In a server, two power supplies stand one above the other between a pair of sheet walls. The walls are free at the top, and would spread when a supply is pushed in. This part ties them together. Datum: middle between the walls (x), chassis front (y), underside (z), in mm.

- Walls: outer faces at x = ±21.25, top edges at z = 163.5, from y = 534 to 791.
- Rivet holes in both walls: 3.3, at y = 617 and 715, z = 158.5.
- The upper supply's top is at z = 152.45.
- The server's lid lies at z = 175, its side wall at x = −32.6, and a cross rail at y = 791.
- 3,000 a year.

To hold two walls at a set distance, a shallow channel over their top edges is enough. It is 1 mm galvanised steel, laser-cut and bent twice on a press brake.

Its flanges are 42.5 apart inside, the same as the walls' outer faces, so the rivets draw nothing out of line. They reach down to z = 152.5, which leaves 6 mm of sheet below the rivet centres.

The top's underside lies at z = 164.5, 1 mm above the walls, so that the flanges and not the cut edges settle the fit. The upper face at 165.5 stays 9.5 mm below the lid.

The channel runs from y = 534, level with the walls' front edges, to 782, 9 mm short of the cross rail. Twelve slots of 5 × 2 mm pierce the top in two groups.

The part in FreeCAD (millimetres):

```python
"""Supply cap."""

import FreeCAD as App
import Part
from FreeCAD import Vector

DEPTH = 793
SHEET = 1.0
RIVET_HOLE = 3.3
VENT_Y = DEPTH - 2 * SHEET
PSU_W = 40
PSU_HALF, PSU_CAGE_Y, PSU_CAGE_TOP = PSU_W / 2 + 0.25, (534, VENT_Y), 165.5
CAP_RIVETS = [(617, 158.5), (715, 158.5)]
CAP_VENTS = [(x, y + dy) for y in (584, 748) for x in (-8, 0, 8) for dy in (-4, 4)]


def rounded_block(half, top, foot, span, radius):
    """A block along Y with its two long top edges rounded."""
    block = Part.makeBox(2 * half, span[1] - span[0], top - foot, Vector(-half, span[0], foot))
    edges = [
        e
        for e in block.Edges
        if all(abs(v.Z - top) < 1e-6 for v in e.Vertexes)
        and abs(e.Vertexes[0].X - e.Vertexes[1].X) < 1e-6
    ]
    return block.makeFillet(radius, edges)


def channel(half, top, foot, span, t=SHEET):
    """A web with a flange bent down at each side."""
    outside = rounded_block(half, top, foot, span, 2 * t)
    inside = rounded_block(half - t, top - t, foot, span, t)
    return outside.cut(inside)


cap = channel(PSU_HALF + 2 * SHEET, PSU_CAGE_TOP, PSU_CAGE_TOP - 13, (PSU_CAGE_Y[0], VENT_Y - 9))

rivet_holes = [
    Part.makeCylinder(RIVET_HOLE / 2, 2 * PSU_W, Vector(-PSU_W, y, z), Vector(1, 0, 0))
    for y, z in CAP_RIVETS
]
vents = [
    Part.makeBox(5, 2, SHEET, Vector(x - 5 / 2, y - 2 / 2, PSU_CAGE_TOP - SHEET))
    for x, y in CAP_VENTS
]

result = cap.cut(rivet_holes).cut(vents)
Part.show(result)
```
